Liquid store for a mobile disinfecting robot. Datum: the middle of its floor, y backward, z up.
- Holds at least 9 litres of water-based disinfectant; its load is taken as 150 N.
- Stands on a 10 mm thick cushion in a tray. The cushion supports x ±70, y ±108, except for a notch x ±32 from y 76 backward.
- Filling: a weld-on neck with a 66 mm flange and 50 mm spigot, centred at y 152, z 243, leaning 40 degrees back.
- Emptying: a weld-on G1/4 boss, 18 mm across, facing backward at y 156, z 7. Almost nothing may stay behind.
- On top: a 30 mm hole for a suction lance at y -70, and a 16 mm hole for a return hose at y 1.
- Room: 200 mm wide, y -150 to 190, 310 mm high.
- It slides in from behind, between two rails 192 mm apart at z 30 to 46. Their hooks stop its front corners at y -133.
- 200 a year.

A closed vessel with a leaning spout at 200 a year suits rotomoulding: the mould is cheap, and there is no seam to leak. HDPE resists the liquid and takes welded fittings.

The body is 190 x 266 x 236 mm with 4 mm walls and 25 mm edge radii, which the powder covers evenly. It holds about 10.4 litres. The rails leave it 1 mm each side. Rotomoulded HDPE varies by about 1%, 2 mm in this width, which can use up all that play, so the drawing must limit the width at the rails to 191.5 mm.

A 78 mm spout carries the neck's seat. After its 6 mm edge radius a flat 66 mm remains, just the flange's size. The spout's mouth is centred above the tank's top, and the neck raises the rim further, so the body can be filled right up.

For emptying, a sump 44 mm wide runs out behind the body and hangs 8 mm below the floor, over the cushion's notch. The 8 mm outlet bore starts at z 3, below the body's inner floor at z 4, so the body drains. Some 15 ml stays in the sump. Its rear face has just enough flat for the boss.

The openings are cut after moulding.

The part in FreeCAD (millimetres):

```python
"""Tank."""

import FreeCAD as App
import Part
from FreeCAD import Vector

WALL = 3
EDGE_R = 6
LEAD_HOLE = 16
TANK_SHELF_TOP = 318
TRAY_T = 2
TANK_W = 190
TANK_L = 266
TANK_H = 236
TANK_R = 25
TANK_WALL = 4
MAT_T, CUSHION_T = 2, 10
TRAY_Z = TANK_SHELF_TOP + MAT_T
TANK_Z = TRAY_Z + TRAY_T + CUSHION_T
SUMP_W, SUMP_L, SUMP_H, SUMP_DROP = 44, 70, 44, 8
OUTLET_Y = 156
OUTLET_Z = TANK_Z + 7
OUTLET_BORE = 8
NECK_HOLE = 50
LANCE_Y = -70
LANCE_HOLE = 30
NECK_Y, NECK_Z, NECK_TILT, SPOUT_D, SPOUT_L = 152, 575, 40, 78, 90  # the spout leans back, toward the filler opening in the robot's rear cover; NECK_Z, like TANK_Z, is a height above the ground
CHAMBER_Y = 47
BLOWER_Y = -46
OVERFLOW_Y = CHAMBER_Y + BLOWER_Y


def boss(d, start, end, on):
    cylinder = Part.makeCylinder(d / 2, end - start, Vector(0, 0, start))
    return cylinder.transformed(on.toMatrix())


def pad(width, length, start, end, y=0):
    return Part.makeBox(width, length, end - start, Vector(-width / 2, y - length / 2, start))


def at(y, z=0, tilt=0):
    return App.Placement(Vector(0, y, z), App.Rotation(Vector(1, 0, 0), -tilt))


OUTLET = at(OUTLET_Y, OUTLET_Z - TANK_Z, 90)
SPOUT = at(NECK_Y, NECK_Z - TANK_Z, NECK_TILT)


def join(a, b, r):
    """Fuse two solids and fillet the edges where their surfaces meet."""
    joined = a.fuse(b)
    skins = (a.Shells[0], b.Shells[0])
    edges = [e for e in joined.Edges
             if all(v.distToShape(skin)[0] < 0.01 for v in e.Vertexes for skin in skins)]
    return joined.makeFillet(r, edges)


def tank_body(inset):
    body = pad(TANK_W - 2 * inset, TANK_L - 2 * inset, inset, TANK_H - inset)
    body = body.makeFillet(TANK_R - inset, body.Edges)
    spout = boss(SPOUT_D - 2 * inset, -SPOUT_L, -inset, SPOUT)
    spout = spout.makeFillet(EDGE_R - inset, [e for e in spout.Edges if isinstance(e.Curve, Part.Circle)])
    body = join(body, spout, EDGE_R + inset)
    sump = pad(SUMP_W - 2 * inset, SUMP_L - 2 * inset, inset - SUMP_DROP, SUMP_H - SUMP_DROP - inset, OUTLET_Y - SUMP_L / 2)
    sump = sump.makeFillet(EDGE_R - inset, sump.Edges)
    return join(body, sump, WALL + inset)


tank = tank_body(0).cut(tank_body(TANK_WALL))
tank = tank.cut(boss(NECK_HOLE, -2 * TANK_WALL, 0, SPOUT))
tank = tank.cut(boss(LANCE_HOLE, TANK_H - 2 * TANK_WALL, TANK_H, at(LANCE_Y)))
tank = tank.cut(boss(LEAD_HOLE, TANK_H - 2 * TANK_WALL, TANK_H, at(OVERFLOW_Y)))
tank = tank.cut(boss(OUTLET_BORE, -2 * TANK_WALL, 0, OUTLET))

result = tank
Part.show(result)
```
